Design the toothed lever that drives a gauge's pointer at 10:1.

Datum is its pivot; at rest the pinion lies on +X. Angles run counterclockwise.
- **Pinion:** 12 teeth, module 0.3, 20°, profile shift +0.35, 2 mm wide, 19.8 mm from the pivot.
- **Arbor:** seat 2.525 mm across; the lever must stay fixed on it.
- **Drive:** a 2.5 mm ball pushes the lever counterclockwise. At rest its centre is 4.57 mm out at 140.7°. It then moves along a nearly straight line that passes 4.2 mm from the pivot.

The lever turns 27° in use and from -5° to +33° between stops. The ball's force is below 0.25 N. Two plates 6.5 mm apart enclose it, and it runs dry. Our finest hob is module 0.3, and 8,000 are needed each year.

Ten times twelve teeth makes a 120-tooth gear, but only the part that meets the pinion is kept. Seventeen tooth gaps cover 51°, enough for the 38° between stops with more than one tooth to spare at each end. A profile shift of -0.35 matches the pinion's +0.35 and keeps the centres at 19.8 mm.

The blank is stamped from 1.21 mm 304 sheet, its bore is reamed to 2.5 mm for a press fit, and the teeth are hobbed from that bore so they run true. At 1.21 mm thick, it can sit within the pinion's 2 mm width with 0.4 mm over on each side.

A 2.5 mm rim on a single 3 mm spoke keeps it light. The tail's working edge runs parallel to the line from pivot to ball centre, offset by the ball's 1.25 mm radius. It is 7 mm long; contact never goes beyond 4.8 mm. Inner corners are rounded for the die.

CAD program (CadQuery, mm):

```python
"""Sector."""

from math import acos, atan2, cos, degrees, hypot, pi, radians, sin, tan
import cadquery as cq

ROCKER_X = -5
ROCKER_TILT = 12
ARM = 6.5
ARM_OFFSET = 4.2
BALL_D = 2.5
MODULE, PINION_TEETH, SECTOR_TEETH = 0.3, 12, 120
SHIFT, BACKLASH, PRESSURE_ANGLE = 0.35, 0.02, 20
ARBOR_ANGLE = 106
SECTOR_T, SECTOR_GAPS, SECTOR_HUB, SECTOR_BORE = 1.21, (-13, 3), 5.6, 2.5
SECTOR_RIM, SECTOR_SPOKE, TAIL_L, TAIL_W = 2.5, 3, 7, 4


def polar(r, angle):
    return r * cos(radians(angle)), r * sin(radians(angle))


ARBOR_X, ARBOR_Y = polar(MODULE * (PINION_TEETH + SECTOR_TEETH) / 2, ARBOR_ANGLE)
ARM_X = ROCKER_X + ARM * sin(radians(ROCKER_TILT))
SECTOR_R = MODULE * (SECTOR_TEETH / 2 + 1 - SHIFT)


def tooth_gap(teeth, shift):
    """The gap between two involute teeth, on +X."""
    pitch_r, alpha = MODULE * teeth / 2, radians(PRESSURE_ANGLE)
    base_r, root_r, top_r = pitch_r * cos(alpha), pitch_r + MODULE * (shift - 1.25), pitch_r + MODULE * (shift + 1.1)
    mid_r = (root_r + top_r) / 2

    def flank(r, side):
        roll = acos(base_r / r)
        half = (pi / 2 - 2 * shift * tan(alpha) + BACKLASH / MODULE) / teeth
        return polar(r, side * degrees(half + tan(roll) - roll - tan(alpha) + alpha))

    return (
        cq.Workplane("XY")
        .moveTo(root_r, 0)
        .lineTo(*flank(root_r, 1))
        .threePointArc(flank(mid_r, 1), flank(top_r, 1))
        .lineTo(*flank(top_r, -1))
        .threePointArc(flank(mid_r, -1), flank(root_r, -1))
        .close()
        .extrude(SECTOR_T)
    )


def sector_blank():
    """The arbor is the origin, and at rest the pinion lies on +X."""
    first, last = [(k + side) * 360 / SECTOR_TEETH for k, side in zip(SECTOR_GAPS, (-0.65, 0.65))]
    middle = (first + last) / 2
    tail_angle = degrees(atan2(ARM_OFFSET, ARM_X - ARBOR_X)) - ARBOR_ANGLE + 180
    inner_r = SECTOR_R - SECTOR_RIM
    rim = (
        cq.Workplane("XY")
        .moveTo(*polar(SECTOR_R, first))
        .threePointArc(polar(SECTOR_R, middle), polar(SECTOR_R, last))
        .lineTo(*polar(inner_r, last))
        .threePointArc(polar(inner_r, middle), polar(inner_r, first))
        .close()
        .extrude(SECTOR_T)
    )
    spoke = (
        cq.Workplane("XY")
        .box(SECTOR_R - SECTOR_RIM / 2, SECTOR_SPOKE, SECTOR_T, centered=(False, True, False))
        .rotate((0, 0, 0), (0, 0, 1), middle)
    )
    hub = cq.Workplane("XY").circle(SECTOR_HUB / 2).extrude(SECTOR_T)
    tail = (
        cq.Workplane("XY")
        .box(TAIL_L, TAIL_W, SECTOR_T, centered=False)
        .translate((0, BALL_D / 2, 0))  # the arm's ball bears on the tail's edge
        .rotate((0, 0, 0), (0, 0, 1), tail_angle)
    )
    return (
        rim.union(spoke)
        .union(hub)
        .union(tail)
        .edges("|Z")
        .filter(lambda e: hypot(e.Center().x, e.Center().y) < SECTOR_R - 1)
        .fillet(SECTOR_T / 2)
    )


sector, gap = sector_blank(), tooth_gap(SECTOR_TEETH, -SHIFT)
for k in range(SECTOR_GAPS[0], SECTOR_GAPS[1] + 1):
    sector = sector.cut(gap.rotate((0, 0, 0), (0, 0, 1), k * 360 / SECTOR_TEETH))

result = sector.faces(">Z").workplane(origin=(0, 0, 0)).hole(SECTOR_BORE)
```
